- Tells two optical fork sensors that a lift has reached either end of its travel.
- Datum: the line through two M4 cap screws, 42 mm apart, that clamp the flag flat against a moving arm. Heights are from midway between them.
- Forks: slots 5 mm wide, in line with the flag. The mouth is 8.3 mm in front of the datum line and the floor 18.3 mm in front. The two beams are 780 mm apart in height.
- The lift moves 754 mm between its buffers. Each beam must break 2 mm before a buffer touches.
- Two 4 mm dowels stand out of the arm 11 mm behind the datum line, at heights ±14 mm.
- No load but its own weight; room temperature, ethanol vapour.
- 150 a year.

The sensors fix the one length that matters. The lift travels 754 − 2 × 2 = 750 mm between signals and the beams are 780 mm apart, so the vane is 30 mm high.

It reaches 15 mm in front of the screw line. That puts it 6.7 mm into the fork and leaves 3.3 mm to the slot's floor.

I laser-cut the flag from 1.21 mm stainless sheet, flat, with no bend to set its position. In the 5 mm slot it has 1.9 mm either side. Stainless needs no paint, which could chip in the fork.

The clamped strip is 12 mm wide and 54 mm high, with 4.5 mm holes. Its back edge passes the dowels with 3 mm to spare, and its front edge stays 2.3 mm outside the forks.

The part in build123d (millimetres):

```python
"""Flag. Its vane breaks the beams of the two fork sensors.
Drawn lying flat: x points to the back and y up, and the line through the screws is at x = -7."""

from build123d import *

THIN_STEEL = 1.21
ARM_SCREW_Y = -7
ARM_SCREW_Z = 21
VANE_L, VANE_Y = 30, -22


def rounded(corners):
    """A face from corners (x, y, radius)."""
    with BuildSketch() as face:
        Polygon(*[c[:2] for c in corners], align=None)
        for x, y, radius in corners:
            if radius:
                fillet(face.vertices().sort_by_distance((x, y, 0))[0], radius)
    return face.sketch


front, back, end, vane = ARM_SCREW_Y - 6, ARM_SCREW_Y + 6, ARM_SCREW_Z + 6, VANE_L / 2
half = [(back, end, 2), (front, end, 2), (front, vane, 1), (VANE_Y, vane, 1)]
with BuildPart() as flag:
    with BuildSketch():
        add(rounded(half + [(y, -z, r) for y, z, r in reversed(half)]))
        with Locations((ARM_SCREW_Y, -ARM_SCREW_Z), (ARM_SCREW_Y, ARM_SCREW_Z)):
            Circle(4.5 / 2, mode=Mode.SUBTRACT)
    extrude(amount=THIN_STEEL)

result = flag.part
```
